Design the chassis floor of a serving robot, inside a rounded pan 460 mm wide that reaches 257 mm ahead of the drive axle's midpoint and 263 behind. In millimetres sideways (positive to the left as it drives forward) and rearward from that midpoint, it takes 10.5 post spigots at (±162, −126) and (±162, 105), suspension pivots at (±135, −80±17) with two diagonal 4 mm dowels each, at (8.5, 10) and (−8.5, −10) from (±135, −80), and 1,900 N each over door bars, shelf towers at (±106, ±73), caster bridges at (±63, 180±20) and (±207, 180±20), travel stops at (±135, 40/90/104), battery holders at (±74, 20±111) and (±36, 20±135), hatch feet at (±126±8, 238), shell feet at (±60, −229) and (±201, ±100), and the pan at (±203, ±140), (0, ±232) and (±88, 0). Wheels 140 across and 45 wide at (±185, 0) drop out downward, casters sweep 96 mm circles at (±135, ±180), mop water splashes it, and 1,000 are needed yearly.

The pivots set the thickness. Between the post rows, 1,900 N gives 1,900 × 46 × 185 / 231 = 70 N m. Spread over a strip about 100 mm wide, 4 mm plate has 267 mm³ and sees 262 MPa. At 3 mm it would be 467 MPa, beyond the yield of S355, so I take 4 mm.

With this many openings, a laser-cut flat sheet is the plain answer, and it needs no tool. The caster holes are 104 mm, 4 mm clear of the sweep all round. The wheel openings are 152 mm long, so a whole wheel drops through, and they extend inward to free its axle mounting.

M4 threads are tapped straight into the plate, where they get more than five turns. M6 would get only four, so the towers and caster bridges have holes for clinch nuts. The dowel holes are drilled after the laser, because they set the wheels' direction. Zinc plating takes care of the mop water.

The part in CadQuery (millimetres):

```python
"""Bottom plate. The origin is on the ground, 70 below the drive axle's midpoint; y points to the rear and z up, and the plate lies from z = 31 to 35."""

import math
import cadquery as cq

SIDES = (-1, 1)
WALL = 3
LEAN = 0.046  # inward, for each millimetre of height
HALF_WIDTH, WAIST_Y, SIDE_R, REAR_R = 241, -20, 900, 1500
BASE_PLAN = (0, -268, 274, 720, 88, 78)  # height at which it holds, front, rear, front radius, front and rear corner radii
SKIRT_Z = 28
PLATE_Z, PLATE_T = SKIRT_Z + WALL, 4
WHEEL_WELL = [(116, -28), (159, -28), (159, -76), (213, -76), (213, 76), (159, 76), (159, 28), (116, 28)]  # motor and axle cap come out through it
CASTER_X = 135
CASTER_Y = 180
CASTER_WELL = 104
ARM_X = CASTER_X
PIVOT_Y = -80
CLEVIS_SCREW_Y = 17
DOWEL_D = 4
DOWEL_AT = (8.5, 10)
BUFFER_Y = 40
STOP_SCREW_Y = (90, 104)
TOWER_FOOT = (106, 73)
CLINCH = {4: (5.4, 7.9, 2), 5: (6.4, 8.7, 2), 6: (8.7, 11, 4)}  # self-clinching nuts: hole, body and its height
BRIDGE_SCREW = (72, 20)
POST_X = 162
POST_Y = (-126, 105)
SPIGOT_HOLE = 10.9
SKIRT_SCREWS = [*((side * 203, way * 140) for side in SIDES for way in SIDES), *((0, way * 232) for way in SIDES), *((side * 88, 0) for side in SIDES)]
BRACKET_FOOT = 17
HATCH_X = 126
HATCH_FOOT = (8, 238)
BOX_SCREW = (74, 111)
LID_SCREW = (36, 135)
BATTERY_Y = 20


def grid(u, v, centre=(0, 0)):
    """The four places at plus and minus u and v."""
    return [(centre[0] + a * u, centre[1] + b * v) for a in SIDES for b in SIDES]


def plan(form, z, inset=0.0):
    """The skin's outline at a height: front arc, corners, side arcs, flat sides, rear corners and rear arc."""
    base, front, rear, front_r, corner_r, rear_corner_r = form
    half, inset = HALF_WIDTH - LEAN * base, inset + LEAN * (z - base)
    nose, flank, tail = cq.Vector(0, front + front_r), cq.Vector(half - SIDE_R, WAIST_Y), cq.Vector(0, rear - REAR_R)
    a, b, d = front_r - corner_r, SIDE_R - corner_r, (flank - nose).Length
    angle = math.atan2(flank.y - nose.y, flank.x - nose.x) + math.acos((a * a + d * d - b * b) / (2 * a * d))
    corner = nose + cq.Vector(math.cos(angle), math.sin(angle)) * a
    rear_corner = tail + cq.Vector(half - rear_corner_r, math.sqrt((REAR_R - rear_corner_r) ** 2 - (half - rear_corner_r) ** 2))
    first, second = (corner - nose).normalized(), (corner - flank).normalized()
    third, side = (rear_corner - tail).normalized(), cq.Vector(1, 0)

    def spot(centre, r, way):
        p = centre + way.normalized() * (r - inset)
        return (p.x, p.y)

    def flip(p):
        return (-p[0], p[1])

    corner_start = spot(corner, corner_r, first)
    corner_mid = spot(corner, corner_r, first + second)
    corner_end = spot(corner, corner_r, second)
    side_mid = spot(flank, SIDE_R, second + side)
    side_end = spot(flank, SIDE_R, side)
    rear_start = spot(rear_corner, rear_corner_r, side)
    rear_mid = spot(rear_corner, rear_corner_r, side + third)
    rear_end = spot(rear_corner, rear_corner_r, third)
    return (
        cq.Workplane("XY", origin=(0, 0, z))
        .moveTo(*flip(corner_start))
        .threePointArc((0, front + inset), corner_start)
        .threePointArc(corner_mid, corner_end)
        .threePointArc(side_mid, side_end)
        .lineTo(*rear_start)
        .threePointArc(rear_mid, rear_end)
        .threePointArc((0, rear - inset), flip(rear_end))
        .threePointArc(flip(rear_mid), flip(rear_start))
        .lineTo(*flip(side_end))
        .threePointArc(flip(side_mid), flip(corner_end))
        .threePointArc(flip(corner_mid), flip(corner_start))
        .close()
    )


POSTS = [(side * POST_X, y) for side in SIDES for y in POST_Y]
CASTERS = grid(CASTER_X, CASTER_Y)
CLEVIS_SCREWS = grid(ARM_X, CLEVIS_SCREW_Y, (0, PIVOT_Y))
BRIDGE_SCREWS = [spot for centre in CASTERS[1::2] for spot in grid(*BRIDGE_SCREW, centre)]
DOWELS = [(side * ARM_X + way * DOWEL_AT[0], PIVOT_Y + way * DOWEL_AT[1]) for side in SIDES for way in SIDES]
HATCH_FOOT_SCREWS = [(side * HATCH_X + way * HATCH_FOOT[0], HATCH_FOOT[1]) for side in SIDES for way in SIDES]
STOP_SCREWS = [(side * ARM_X, y) for side in SIDES for y in STOP_SCREW_Y]
PLATE_M6 = BRIDGE_SCREWS + grid(*TOWER_FOOT)
BOX_SCREWS = grid(*BOX_SCREW, (0, BATTERY_Y)) + grid(*LID_SCREW, (0, BATTERY_Y))
PLATE_M4 = STOP_SCREWS + HATCH_FOOT_SCREWS + BOX_SCREWS + [(side * ARM_X, BUFFER_Y) for side in SIDES]
BRACKET_SCREWS = [(side * 60, -246 + BRACKET_FOOT) for side in SIDES] + grid(218 - BRACKET_FOOT, 100)

wheel_well = (
    cq.Workplane("XY", origin=(0, 0, PLATE_Z))
    .polyline(WHEEL_WELL)
    .close()
    .extrude(PLATE_T)
    .edges("|Z")
    .filter(lambda e: abs(e.Center().y) < 50)
    .fillet(4)
    .edges("|Z")
    .filter(lambda e: abs(e.Center().y) > 70)
    .fillet(8)
)

plate = (
    plan(BASE_PLAN, PLATE_Z, 13)
    .extrude(PLATE_T)
    .cut(wheel_well)
    .cut(wheel_well.mirror("YZ"))
    .faces(">Z")
    .workplane(origin=(0, 0, 0))
    .pushPoints(CASTERS)
    .hole(CASTER_WELL)
    .pushPoints(POSTS)
    .hole(SPIGOT_HOLE)
    .pushPoints(DOWELS)
    .hole(DOWEL_D + 0.1)
    .pushPoints(CLEVIS_SCREWS)
    .hole(6.6)
    .pushPoints(BRACKET_SCREWS)
    .hole(5.2)
    .pushPoints(PLATE_M6)
    .hole(CLINCH[6][0])
    .pushPoints(PLATE_M4 + SKIRT_SCREWS)
    .hole(4)
)

result = plate
```
